This arm carries a drive wheel at one end and a castor at the other, and swings 3° each way on a pin between them. Measure from the floor below the wheel's axle, x toward the castor, z up.

- Axle housing: Ø56 spigot at z 75, four M6 on 75. An 84 mm square gearbox sits behind it on the same centre.
- Pivot boss: Ø36 spigot at x 115, z 82.
- Stops: Ø20, tops at z 58, 48 either side of the pivot.
- Castor bracket: 12.7 thick, meets the inner face at x 260 from z 108 to 134. The castor's swivel axis is 68 inboard of the arm, and its wheel trails 25 from that axis, to any side.
- Wheel guard: rests on the arm at z 155, two M4 at x ±15.
- Frame below the arm: plate from z 35 to 43, open from x -54 to 47. The pivot's seat stands on it, with its floor at z 55 from x 93 to 137.

The pin carries up to 2.4 kN, the wheel up to 1.4 kN and the castor up to 1.2 kN. Expect shocks from 5 mm floor lips. Quantity: 300 a year.

One flat plate can join the wheel, pivot and castor bracket, so I cut the arm from 12.7 mm S235 by laser and bore only the housing's seat. The castor bracket and pivot boss can be welded straight to it.

At the pivot the moment is 1.4 kN × 115 mm = 161 N m. The 36.1 mm hole leaves 7.4 mm of steel below and 16 above. Without counting the boss, that gives about 38 MPa. The inboard castor twists the arm most when its wheel trails inward: 1.2 kN × 93 mm = 112 N m, or about 49 MPa where it is 50 mm deep beside the bracket. Both leave room for shocks.

The underside slopes 3° away from the pivot on both sides, so it lands flat on a stop. The front end extends past the bracket all round to leave room for a weld. The top edge rises to z 155 and is tapped M4 in mid-thickness for the guard.

The part in build123d (millimetres):

```python
"""Rocker arm, drawn lying flat: x as in the brief, height above the floor along y, thickness along z."""

import math
from build123d import *

ARM_T = 12.7
PITCH = {3: 0.5, 4: 0.7, 5: 0.8, 6: 1, 8: 1.25, 12: 1.75}
CLEAR = {3: 3.4, 4: 4.5, 5: 5.5, 6: 6.6, 8: 9}
LEAD_IN = 0.5


def ring(count, circle, start=0):
    return [(circle / 2 * math.cos(a), circle / 2 * math.sin(a)) for a in (math.radians(start + 360 * k / count) for k in range(count))]


def around(centre, points):
    return [(centre[0] + x, centre[1] + y) for x, y in points]


BASE_Z = 43
WHEEL_D = 150
AXLE_Z = WHEEL_D / 2
PIVOT_X = 115
PIVOT_Z = 82
SWING = 3
BOSS_SEAT = 36
BUFFER_H = 15
BUFFER_ARM = 48
BELLY_Z, ARM_TIP = 56.5, (274, 98, 140)  # the tip: x, lower and upper edge
GUARD_Z = 155
GUARD_SCREW_X = (-15, 15)
GEARBOX = 84
HOUSING_D = 56
HOUSING_SCREWS = ring(4, 75, 45)
HIGH = (Align.CENTER, Align.CENTER, Align.MAX)


def drill(points, z, d, depth=None, way=1):
    """Holes of diameter d into the face at z; way -1 goes in from below."""
    with Locations(*[Location((x, y, z), (0 if way > 0 else 180, 0, 0)) for x, y in points]):
        if depth:
            Cylinder(d / 2, depth, align=HIGH, mode=Mode.SUBTRACT)
        else:
            Hole(d / 2)


def lead_in(points, z, d, way=1):
    """Chamfers the mouths of bores of diameter d in the face at z."""
    with Locations(*[Location((x, y, z), (0 if way > 0 else 180, 0, 0)) for x, y in points]):
        Cone(d / 2 - LEAD_IN, d / 2 + LEAD_IN, 2 * LEAD_IN, align=HIGH, mode=Mode.SUBTRACT)


def tap(points, z, d, depth, way=1):
    """Blind threads, with the core hole three pitches deeper."""
    drill(points, z, d, depth, way)
    drill(points, z, core(d), depth + 3 * PITCH[d], way)


def core(d):
    return round(d - PITCH[d] + 0.01, 1)


def outline(corners, radius):
    with BuildSketch() as sketch:
        with BuildLine():
            Polyline(*corners, close=True)
        make_face()
        fillet(sketch.vertices(), radius)
    return sketch.sketch


def sole(reach):
    """An arm's underside at this reach from its pivot: it lands flat on a buffer after SWING degrees."""
    swing = math.radians(SWING)
    return reach, PIVOT_Z - (PIVOT_Z - BASE_Z - BUFFER_H) / math.cos(swing) + abs(reach) * math.tan(swing)


BELLY = [sole(-27), (-12, BELLY_Z), (12, BELLY_Z), sole(27)]  # keeps a web under the pivot

low, (tip, under, over) = AXLE_Z - GEARBOX / 2, ARM_TIP
corners = [(-46, low), (42, low), *around((PIVOT_X, 0), [sole(42 - PIVOT_X), *BELLY, sole(BUFFER_ARM + 14)]), (tip, under), (tip, over), (tip - 36, over),
           (PIVOT_X + 20, 116), (58, 116), (26, GUARD_Z), (-26, GUARD_Z), (-46, 118)]
with BuildPart() as arm:
    extrude(outline(corners, 3), ARM_T, dir=(0, 0, 1))
    drill([(0, AXLE_Z)], ARM_T, HOUSING_D)
    lead_in([(0, AXLE_Z)], ARM_T, HOUSING_D)
    lead_in([(0, AXLE_Z)], 0, HOUSING_D, -1)
    drill(around((0, AXLE_Z), HOUSING_SCREWS), ARM_T, CLEAR[6])
    drill([(PIVOT_X, PIVOT_Z)], ARM_T, BOSS_SEAT + 0.1)
    with Locations(*[Location((x, GUARD_Z, ARM_T / 2), (-90, 0, 0)) for x in GUARD_SCREW_X]):
        tap([(0, 0)], 0, 4, 10)

result = arm.part
```
